- Cover for three small spur gears that tilt a robot's camera. They sit on the outer face of an aluminium side plate.
- Datum: the tilt shaft's centre, on that face; x runs toward the servo, y up.
- Gears: centres at x 0, 24 and 48, tips 26 across, 5 wide, standing 0.3 off the face. Nothing else keeps them on their shafts.
- Threads in the plate: M3 at (12, ±12) and (36, ±12).
- Servo screw heads, 5.7 across and 1.65 high, at x 39 and 57, y −20 and −31.
- The plate ends 16 above the gears' line and at x −16, with rounded corners there. Beyond the servo it ends at x 64. Below, its edge slopes from (−16, −20) to (2, −38) and runs level to x 28, where a leg goes on down.
- Keeps out fingers, rain and grit. The gears turn slowly, and carry no load into the cover.
- 40 a year.

The cover carries almost nothing, but has pockets of several depths. Printed PA12 suits that: it is light, needs no tool for 40 pieces, and a gear may rub on it dry.

The outline follows the plate, 80 x 54, so no edge stands out to catch. Three overlapping pockets, 27.6 across, leave 0.8 round the gear tips and 2.2 of wall at the upper edge. They are 5.6 deep, which gives each 5 mm gear 0.3 of play on either side. The floor of the pockets is thus what holds the gears on their shafts.

At 7.5 thick, 1.9 remains over the gears. Four small pockets, 6.6 across and 2.2 deep, clear the servo's screw heads, so the case lies flat on the plate. Four 3.4 holes pass the M3 screws between the gears, with 1.5 of wall to the pockets. The outer edge has a 0.8 chamfer.

CAD program (build123d, mm):

```python
"""Gear case."""

import math
from functools import cache
from build123d import *

LEG_W = 36
TILT_Z = 299
CHEEK_R = 16
CHEEK_KNEE = 261
GEAR_MODULE = 1
GEAR_TEETH = 24
GEAR_W = 5
GEAR_PLAY = 0.3
GEAR_PITCH, GEAR_CASE_T, GEAR_CASE_SCREW_Z = GEAR_MODULE * GEAR_TEETH, 7.5, 12
TILT_SERVO_Y = LEG_W / 2 - CHEEK_R
IDLE_GEAR_Y, TILT_Y = TILT_SERVO_Y - GEAR_PITCH, TILT_SERVO_Y - 2 * GEAR_PITCH
SERVO_SCREWS = [(x, y) for x in (-9, 9) for y in (-20, -31)]
CLEAR = {3: 3.4, 4: 4.5, 5: 5.5, 6: 6.6, 8: 8.4}
X = Vector(1, 0, 0)
Z = Vector(0, 0, 1)
DOWN = (Align.CENTER, Align.CENTER, Align.MAX)


def shifted(points, by):
    return [(x + by[0], y + by[1]) for x, y in points]


def facing(at, way, x_dir=None):
    """A place whose z axis points the given way."""
    return Location(Plane(origin=at, x_dir=x_dir, z_dir=way))


def on(points, z, way=Z):
    return [facing((x, y, z), way, X) for x, y in points]


def outline(corners):
    """A face from corners (x, y) or (x, y, radius)."""
    if sum(a[0] * b[1] - b[0] * a[1] for a, b in zip(corners, corners[1:] + corners[:1])) < 0:
        corners = corners[::-1]
    points, turns = [Vector(*c[:2]) for c in corners], []
    for k, (p, c) in enumerate(zip(points, corners)):
        if len(c) < 3 or not c[2]:
            turns.append([p])
            continue
        u, v = (points[k - 1] - p).normalized(), (points[(k + 1) % len(points)] - p).normalized()
        half = math.acos(u.dot(v)) / 2
        turns.append([p + u * (c[2] / math.tan(half)), p + (u + v).normalized() * (c[2] / math.sin(half) - c[2]), p + v * (c[2] / math.tan(half))])
    edges = []
    for turn, after in zip(turns, turns[1:] + turns[:1]):
        edges += [Edge.make_three_point_arc(*turn)] if len(turn) == 3 else []
        edges += [Edge.make_line(turn[-1], after[0])] if (turn[-1] - after[0]).length > 1e-6 else []
    return Face(Wire(edges))


def drill(places, d, depth):
    """Holes that go in against the z axis of each place."""
    with Locations(*places):
        Cylinder(d / 2, depth, align=DOWN, mode=Mode.SUBTRACT)


GEAR_SEATS, TILT_SERVO_SCREWS = [(y, TILT_Z) for y in (TILT_Y, IDLE_GEAR_Y, TILT_SERVO_Y)], shifted(SERVO_SCREWS, (TILT_SERVO_Y, TILT_Z))
GEAR_CASE_SCREWS = [(IDLE_GEAR_Y + i * GEAR_PITCH / 2, TILT_Z + j * GEAR_CASE_SCREW_Z) for i in (-1, 1) for j in (-1, 1)]
CHEEK_ARM = [(LEG_W / 2, TILT_Z + CHEEK_R, 2), (TILT_Y - CHEEK_R, TILT_Z + CHEEK_R, CHEEK_R), (TILT_Y - CHEEK_R, TILT_Z - 20, 10), (TILT_Y + 2, CHEEK_KNEE, 6)]


@cache
def make_gear_case():
    """It follows the side plate's edge, shuts the tilt gears in, and keeps them on their shafts. The tilt shaft's centre lies at x = -46, y = 299, and the plate's outer face at z = 0."""
    with BuildPart() as case:
        extrude(outline([(LEG_W / 2, CHEEK_KNEE, 2), *CHEEK_ARM]), GEAR_CASE_T)
        chamfer(case.edges().group_by(Axis.Z)[-1], 0.8)
        drill(on(GEAR_SEATS, 0, -Z), GEAR_PITCH + 2 * GEAR_MODULE + 1.6, GEAR_W + 2 * GEAR_PLAY)
        drill(on(TILT_SERVO_SCREWS, 0, -Z), 6.6, 2.2)  # room for the servo's screws
        drill(on(GEAR_CASE_SCREWS, GEAR_CASE_T), CLEAR[3], GEAR_CASE_T)
    return case.part


result = make_gear_case()
```
